Four motor leads run through the middle of a robot's forearm joint, past a hollow shaft that spins at up to 2,750 rpm. They must never touch it. The part wanted here keeps them apart and turns slowly with the forearm.

Heights run from the floor of a 44 mm pocket in the forearm's hub, toward the elbow. The hub has a 26 mm bore through its first 11 mm, and three M3 threads in the pocket's floor on a 35 mm circle. The spinning bore is 29 mm wide and lies from 12 to 83.5 mm.

The leads are 4.5 and 5 mm thick and twist by up to 180° each way. They are threaded through one at a time with their plugs on, the largest 13 × 8.5 mm, plus a latch 4 mm wide that stands 1.5 mm out of the middle of one 13 mm side. Build rate: 600 robots a year.

I make it a thin sleeve with a collar, turned from acetal rod: smooth against cable jackets, and harmless if it ever brushes the shaft.

The bore is 21 mm. With the largest plug pushed to one side, its latch in the 2 mm that the round wall leaves there, about 10 mm of height remains beside it, which is room for the three leads already through. Outside, the sleeve is 25.4 mm, which leaves 1.8 mm to the spinning bore all round and a wall of 2.2 mm. In the hub it thickens to 25.9 mm, to be centred by the 26 mm bore.

It reaches 90 mm from the pocket's floor, 6.5 mm beyond the spinning bore, so the leads leave it clear of anything that turns fast. Both mouths are rounded, because the leads twist and rub there: 3 mm on the forearm's side, where the collar gives room, and 1.5 mm at the thin end.

The collar is 43 mm across and 3 mm thick, with three 3.4 mm holes drilled on the mill.

The part in CadQuery (millimetres):

```python
"""Roll liner. z points toward the forearm, and the pocket's floor lies at z = 32: a height h in the brief is z = 32 - h."""

import cadquery as cq

CLEAR = {3: 3.4, 4: 4.5, 5: 5.5, 6: 6.6, 8: 9, 10: 11, 12: 13.5}

ROLL_GEAR_OUT_HIGH = 21  # hollow strain wave unit, size 25
HUB_POCKET, LINER, LINER_BORE, LINER_COLLAR, LINER_END = (44, 32), 26, 21, (43, 3), -58
LINER_MOUTHS = (1.5, 3)  # radii, toward the elbow and toward the forearm
LINER_CIRCLE, LINER_COUNT = 35, 3

r, seat, floor, top = LINER / 2 - 0.3, LINER / 2 - 0.05, HUB_POCKET[1], HUB_POCKET[1] + LINER_COLLAR[1]
inside, bulge = LINER_BORE / 2, 1 - 0.5**0.5
elbow, forearm = LINER_MOUTHS

liner = (
    cq.Workplane("XZ")
    .moveTo(r - 0.3, LINER_END)
    .lineTo(r, LINER_END + 0.3)
    .lineTo(r, ROLL_GEAR_OUT_HIGH - 1)
    .lineTo(seat, ROLL_GEAR_OUT_HIGH)
    .lineTo(seat, floor)
    .lineTo(LINER_COLLAR[0] / 2, floor)
    .lineTo(LINER_COLLAR[0] / 2, top)
    .lineTo(inside + forearm, top)
    .threePointArc((inside + bulge * forearm, top - bulge * forearm), (inside, top - forearm))
    .lineTo(inside, LINER_END + elbow)
    .threePointArc((inside + bulge * elbow, LINER_END + bulge * elbow), (inside + elbow, LINER_END))
    .close()
    .revolve(360, (0, 0, 0), (0, 1, 0))
)

liner = (
    liner.copyWorkplane(cq.Workplane("XY", origin=(0, 0, top)))
    .polarArray(LINER_CIRCLE / 2, 0, 360, LINER_COUNT)
    .hole(CLEAR[3], LINER_COLLAR[1] + 1)
)

result = liner
```
